This lid closes the battery bay in the nose of a delivery drone and completes the nose's outer shape. The datum is the rear edge of the bay's flat sill, on the centre line. The sill slopes down 6 degrees and ends 255 mm ahead; its opening narrows from 84 mm to 53 mm each side. The surrounding skin stands 35 mm above the sill at the rear and 15 mm at the front. M3 threaded seats lie 12 mm ahead and 26 mm up (axis vertical), and 242 mm along the sill (axis square to it).

Strapped batteries 94 mm wide rise 12 mm above the datum as far as 85 mm ahead. A loose battery stop has its arms just under the sill, 87 mm ahead and out to 86 mm each side; the lid must keep it in. Air suction reaches 22 N. Rain at the rear seam falls into a gutter, which reaches 6.5 mm ahead; its floor lies 6.8 mm and its front lip 3.3 mm under the outer face. Twenty a year.

The outer face has to continue a doubly curved nose, and twenty a year doesn't justify a mould, so I print the lid in PA12 and paint it. The skin is 1.0 mm.

A skin that thin needs an edge. A flat flange 1.4 mm thick lies on the sill along both sides and the front of the opening, and it also covers the ends of the stop's arms. The rear edge is a ring 1.6 mm thick and 6 mm deep, and the front edge a 1.4 mm wall. Inside them the lid stays hollow, which leaves the batteries their room. Seams of 0.4 mm at front and rear take up the scatter of the print.

Two screws hold it, since 22 N is only 11 N each. Each has a 9.6 mm tower with a 6.6 mm well, so the head sits below the surface on 3 mm of nylon. The front well is square to the sill and the rear one vertical, as their seats are. I add no seal: the gutter takes the rear seam's water, and elsewhere the flange only laps on the sill.

CAD program (build123d, mm):

```python
"""Battery hatch. x points forward, y left and z up; the brief's datum, the sill's rear edge, lies at (215, 0, 350)."""

import math
from bisect import bisect
from functools import cache
from build123d import *

CUT, FAR = Mode.SUBTRACT, 300
POD_SKIN = 1
SEAM = 0.4
CLEAR = {2: 2.4, 2.2: 2.6, 3: 3.4, 4: 4.5}  # clearance holes
POD = [(-362, 35, 245, 313, 279, 2.2, 2.3), (-300, 56, 233, 332, 285, 2.2, 2.4), (-250, 71, 222, 345, 290, 2.2, 2.5),
       (-190, 86, 211, 357, 295, 2.2, 2.6), (-110, 99, 207, 368, 299, 2.2, 2.6), (0, 107, 206, 377, 301, 2.2, 2.6),
       (120, 110, 206, 383, 302, 2.2, 2.6), (230, 109, 206, 385, 302, 2.2, 2.6), (300, 103, 207, 381, 301, 2.2, 2.6),
       (360, 94, 210, 370, 299, 2.2, 2.6), (430, 77, 216, 351, 294, 2.1, 2.5), (480, 61, 226, 334, 287, 2, 2.3),
       (527, 39, 244, 310, 279, 2, 2.1), (555, 20, 258, 290, 274, 2, 2), (568, 6, 266, 278, 272, 2, 2)]
POD_JOINT = 215
POD_TIP = POD[-1][0]
FLANGE_W = 6
SILL = Pos(POD_JOINT, 0, 350) * Rot(0, 6, 0)  # the plane that the battery hatch lies on
SILL_L, SILL_OPENING = 255, [(-15, 84), (110, 82), (170, 69), (224, 53)]
HATCH_FOOT = 3  # what lies under the head of a hatch screw
HATCH_LUG = 12  # holds the battery hatch's rear screw ahead of the gutter
NOSE_HATCH_FEET = [Pos(POD_JOINT + HATCH_LUG, 0, 376), SILL * Pos(SILL_L - 13, 0, 0)]


def blend(table, at):
    """The table's row at any place, on curves that pass through its rows and never overshoot them."""
    rates = [[(v - u) / (b[0] - a[0]) for u, v in zip(a, b)] for a, b in zip(table, table[1:])]
    slopes = [rates[0], *([2 * p * q / (p + q) if p * q > 0 else 0 for p, q in zip(a, b)] for a, b in zip(rates, rates[1:])), rates[-1]]
    k = min(max(bisect([row[0] for row in table], at) - 1, 0), len(table) - 2)
    h = table[k + 1][0] - table[k][0]
    t = (at - table[k][0]) / h
    return [(1 + 2 * t) * (1 - t) ** 2 * a + t * (1 - t) ** 2 * h * p + t * t * (3 - 2 * t) * b + t * t * (t - 1) * h * q
            for a, b, p, q in zip(table[k], table[k + 1], slopes[k], slopes[k + 1])]


def steps(first, last, count):
    return [first + (last - first) * k / (count - 1) for k in range(count)]


def oval(table, x, wall=0):
    """The fuselage's section at x, a wall's thickness inside its skin."""
    row, ahead = blend(table, x), blend(table, x + 0.1)
    half, bottom, top = (row[i] + way * wall * math.hypot(1, (ahead[i] - row[i]) / 0.1) for i, way in ((1, -1), (2, 1), (3, -1)))
    mid, edges = row[4], []
    for high, full in ((top - mid, row[5]), (bottom - mid, row[6])):
        turns = [(math.cos(a), math.sin(a)) for a in steps(0, math.pi, 11)]
        points = [Vector(x, half * c / (r := (abs(c) ** full + abs(s) ** full) ** (1 / full)), mid + high * s / r) for c, s in turns]
        edges.append(Edge.make_spline(points, [Vector(0, 0, way * high * math.pi / 10) for way in (1, -1)], parameters=list(range(11)), scale=False))
    return Wire(edges)


def streamline(table, first, last, count, wall=0):
    return Solid.make_loft([oval(table, x, wall) for x in steps(first, last, count)])


def block(xs, ys, zs, at=Location(), mode=Mode.ADD):
    with Locations(at * Pos(sum(xs) / 2, sum(ys) / 2, sum(zs) / 2)):
        Box(*(abs(b - a) for a, b in (xs, ys, zs)), mode=mode)


def posts(places, d, z0, z1, mode=Mode.ADD):
    """Round bosses, or holes, from z0 to z1 along each place's z."""
    with Locations(*[at * Pos(0, 0, (z0 + z1) / 2) for at in places]):
        Cylinder(d / 2, abs(z1 - z0), mode=mode)


def screw_wells(places, mode=Mode.ADD):
    """Counterbored holes for a hatch's screws."""
    posts(places, CLEAR[3], -1, HATCH_FOOT, mode)
    posts(places, 6.6, HATCH_FOOT, 45, mode)


def hollowed(skin, room, frame, cuts, pads=None):
    """A printed shell: the skin less its room, in which the frame stays standing; then pads outside, and the cuts."""
    with BuildPart() as void:
        add(room)
        add(frame, mode=CUT)
    with BuildPart() as shell:
        add(skin)
        add(void.part, mode=CUT)
        if pads:
            add(pads)
        add(cuts, mode=CUT)
    return shell.part


def pod_slice(x0, x1, inset, mode=Mode.ADD):
    """The section at the nose joint, drawn in by inset, from x0 to x1."""
    extrude(Pos(x0 - POD_JOINT, 0, 0) * Face(oval(POD, POD_JOINT, inset)), amount=x1 - x0, dir=(1, 0, 0), mode=mode)


@cache
def nose_body(wall=0):
    return streamline(POD, POD_JOINT - 1, POD_TIP - 22, 24, wall) if wall else streamline(POD, POD_JOINT, POD_TIP, 30)


def sill_opening(z0, z1, mode=Mode.ADD):
    with BuildSketch(Plane(SILL).offset(z0)) as outline:
        Polygon(*[(x, -y) for x, y in SILL_OPENING], *SILL_OPENING[::-1], align=None)
        fillet(outline.vertices().group_by(Axis.X)[-1], 8)
    extrude(outline.sketch, amount=z1 - z0, mode=mode)


with BuildPart() as frame:
    block((-20, FAR), (-FAR, FAR), (-FAR, 1.4), SILL)
    sill_opening(-2, 2, CUT)
    block((POD_JOINT - 2, POD_JOINT + 2), (-FAR, FAR), (0, 2 * FAR))
    pod_slice(POD_JOINT - 3, POD_JOINT + 3, FLANGE_W, CUT)
    block((SILL_L - 1.8, 2 * FAR), (-FAR, FAR), (-FAR, FAR), SILL)
    posts(NOSE_HATCH_FEET, 9.6, 0, 40)
with BuildPart() as cuts:
    block((-20, 2 * FAR), (-FAR, FAR), (-FAR, 0), SILL)
    block((0, POD_JOINT + SEAM), (-FAR, FAR), (0, 2 * FAR))
    block((SILL_L - SEAM, 2 * FAR), (-FAR, FAR), (-FAR, FAR), SILL)
    screw_wells(NOSE_HATCH_FEET)

result = hollowed(nose_body(), nose_body(POD_SKIN), frame.part, cuts.part)
```
